The moving finger of a classroom robot's gripper closes on a fixed one. Datum: the grip servo's axis, y forward.

- It mounts on the outer side of a flat upright face, 16 to the right of the axis, which runs from y −4 to 20. The face has 4 mm holes at y 0, 8 and 16, all at one height.
- The fixed finger ends at y 84.75. The two tips should meet when closed.
- At the lowest lift position the finger's middle line is 11 above the mat at the tip; keep 5 clear.

The servo gives 0.08 N m in use and 0.18 N m when stalled. Pupils will also pull on the tip, and it must not stay bent. They add pads and other pieces with 4 mm holes at 8 mm pitch. Make it safe to touch; 5,000 a year.

Everything here is in one plane, so a flat blank will do, with no bend. That leaves me free to take aluminium 6061-T6, which is harder than the usual bending grades and springs back further.

At stall the tip presses with 0.18 / 0.084 = 2.1 N. Gripping pushes the prong away from its mounting face, so the weakest section is the front mounting hole, at y 16, where 4.5 mm of width is left: 2.1 × 68 / (4.5 × 3² / 6) = 21 MPa. Yield is about 276 MPa, so the tip takes 276 × (4.5 × 3² / 6) / 68 = 27 N before it stays bent. A softer 5052 would give way at about 19 N.

Pupils are the reason for 3 mm sheet. The servo gives way to a pull only until the finger is held or meets something, and a pupil can then easily pull 20 N, about three times what a 1.5 mm prong would take.

The prong and its 1.5 mm mounting face make 4.5 mm, and the robot's push rivets grip only 3 or 4. I therefore ask the gripper's designer for two M3 × 10 flanged button head screws with flange nuts, at y 0 and 16. The same screws hold a pupil's 1.5 mm piece on the prong, so the robot needs some spare ones.

The prong is 3 thick, 8.5 wide and 88.5 long, with eleven holes at 8 mm pitch. It reaches y 84.25, level with the fixed finger to half a millimetre, and clears the mat by about 7. Both ends are full half rounds, so the outline has no corner to scratch. The cut edges would still be sharp, so the blanks are tumbled until every edge, holes included, is rounded by about 0.2 mm. They are laser-cut, because a punch would bulge the 2.25 mm that is left on each side of a hole.

CAD program (CadQuery, mm):

```python
"""Long prong, drawn flat about its middle: x runs along it, with x 0 at the brief's y 40, and z 0 is the side that lies on the mounting face."""

import cadquery as cq

PITCH, HOLE = 8, 4
SHEET = 3                                  # a pupil's pull would leave 1.5 bent
PRONG_W = 8.5
LONG_PRONG = 11

# The blank is tumbled after cutting: every edge is rounded by about 0.2
result = (
    cq.Workplane("XY")
    .slot2D((LONG_PRONG - 1) * PITCH + PRONG_W, PRONG_W)
    .extrude(SHEET)
    .faces(">Z")
    .workplane(origin=(0, 0, SHEET))
    .rarray(PITCH, PITCH, LONG_PRONG, 1)
    .hole(HOLE)
)
```
